We need the lid for the service hatch on top of a pipe crawler's hull, ten a year. It also seats the feet of two lugs that take the pull of docking loops. Datum: middle of the hull's flat top at the middle axle; x to the left, y to the tail, mm.

- Hatch: x ±27, y −70 to 40, corner radius 8.5.
- Hull threads: M3 at x ±32.5, y −70.5, −29.5, −20.5 and 29.5.
- The hull's top ends at x ±36; side plates beyond it are nominally flush and must not carry the lid.
- Lug feet: x 28 to 38.5 on both sides, y −75 to −25, 2.5 thick. Their tops lie flush with the lid's, and their screws use the threads at y −70.5 and −29.5.
- A 4 mm strip lies on the right, screwed through the lid at y −70.5, −20.5 and 29.5.
- A lift block begins at y 86.
- 1 bar inside, sewage outside.

The lug feet settle the thickness. They sink 2.5 mm into the top right above the seal, whose groove takes another 1.15 mm from below. A 5 mm plate leaves 1.35 mm between them, so I would not go thinner.

It is milled from 6061-T6 plate and black anodised. The lug seats are open at the outside and 0.2 mm larger than the feet, so that the screws and not the pocket place the lugs.

Pressure lifts the lid with 57 × 113 × 0.1 = 0.65 kN, about 80 N on each of eight M3 screws. The two that hold only the lid, on the left, are countersunk. The others pass through lugs or strip and have plain holes. Underneath, the edges step back 0.8 mm beyond x 35.7, so the lid bears on the hull alone. Three shallow pockets mark the top.

CAD program (CadQuery, mm):

```python
"""Deck cover."""

import cadquery as cq

SIDES = (1, -1)
CLEAR = {2: 2.4, 2.5: 2.9, 3: 3.4, 4: 4.5, 5: 5.5}
SUNK_HEAD = 2.24  # ISO 10642 head, in thread diameters
GROOVE_W = 2
GROOVE_DEEP = 1.15
SEAL_OUT = 1.6  # from a mouth to the middle of its O-ring
HULL_X = 36
HULL_NOSE = -133
HULL_TAIL = 147
BAY_X = 27
BAY_R = 8.5
HATCH_FRONT, HATCH_REAR = -70, 40
COVER_T = 5
RIM_X = 32.5  # the rows of the lid's screws
REBATE_X, REBATE_DEEP = HULL_X - 0.3, 0.8  # the lid clears the side plates' edges
STRIP_ROW = (-70.5, -20.5, 29.5)
DECK_T, DECK_X, DECK_FRONT, DECK_REAR = 5, 37, -82, 68
LOOP_Y = -50
LUG_HALF = 25
LUG_FOOT_X = 28
LUG_FOOT_T = 2.5
LUG_SCREW = 20.5


def slab(u0, u1, v0, v1, r, start, end, grow=0.0):
    """A rounded rectangle, grown all round, extruded between two heights."""
    return (
        cq.Workplane("XY", origin=((u0 + u1) / 2, (v0 + v1) / 2, start))
        .rect(u1 - u0 + 2 * grow, v1 - v0 + 2 * grow)
        .extrude(end - start)
        .edges("|Z")
        .fillet(r + grow)
    )


def seal_groove(hatch, grow):
    """An O-ring's groove around a hatch, in the face at z = 0 that looks down."""
    outer = slab(*hatch, 0, GROOVE_DEEP, grow + GROOVE_W / 2)
    return outer.cut(slab(*hatch, 0, GROOVE_DEEP, grow - GROOVE_W / 2))


HATCH = (-BAY_X, BAY_X, HATCH_FRONT, HATCH_REAR, BAY_R)
SUNK_SCREWS = [(RIM_X, y) for y in STRIP_ROW[1:]]
DECK_SCREWS = [(s * RIM_X, y) for s in SIDES for y in (*STRIP_ROW, LOOP_Y + LUG_SCREW)]
PLAIN_SCREWS = [p for p in DECK_SCREWS if p not in SUNK_SCREWS]

deck = slab(-DECK_X, DECK_X, DECK_FRONT, DECK_REAR, 4, 0, DECK_T).faces(">Z").edges().chamfer(0.8)
deck = (
    deck.cut(slab(-24, 24, DECK_FRONT + 5, -56, 3.5, DECK_T - 2, DECK_T))
    .cut(slab(-15, 15, -51, DECK_REAR - 5, 3.5, DECK_T - 0.8, DECK_T))
    .cut(slab(18.5, 26.5, -16, DECK_REAR - 5, 3.5, DECK_T - 2, DECK_T))
)
for s in SIDES:
    seat = sorted((s * (LUG_FOOT_X - 0.2), s * (DECK_X + 10)))
    deck = deck.cut(
        slab(*seat, LOOP_Y - LUG_HALF - 0.2, LOOP_Y + LUG_HALF + 0.2, 3.2, DECK_T - LUG_FOOT_T, DECK_T)
    )

# Steps the lid's underside back where it laps over the side covers.
rebates = (
    cq.Workplane("XY")
    .pushPoints([(s * (REBATE_X + COVER_T / 2), 0) for s in SIDES])
    .rect(COVER_T, HULL_TAIL - HULL_NOSE)
    .extrude(REBATE_DEEP)
)
deck = deck.cut(rebates).cut(seal_groove(HATCH, SEAL_OUT))

result = (
    deck.copyWorkplane(cq.Workplane("XY", origin=(0, 0, DECK_T)))
    .pushPoints(PLAIN_SCREWS)
    .hole(CLEAR[3])
    .copyWorkplane(cq.Workplane("XY", origin=(0, 0, DECK_T)))
    .pushPoints(SUNK_SCREWS)
    .cskHole(CLEAR[3], SUNK_HEAD * 3, 90)
)
```
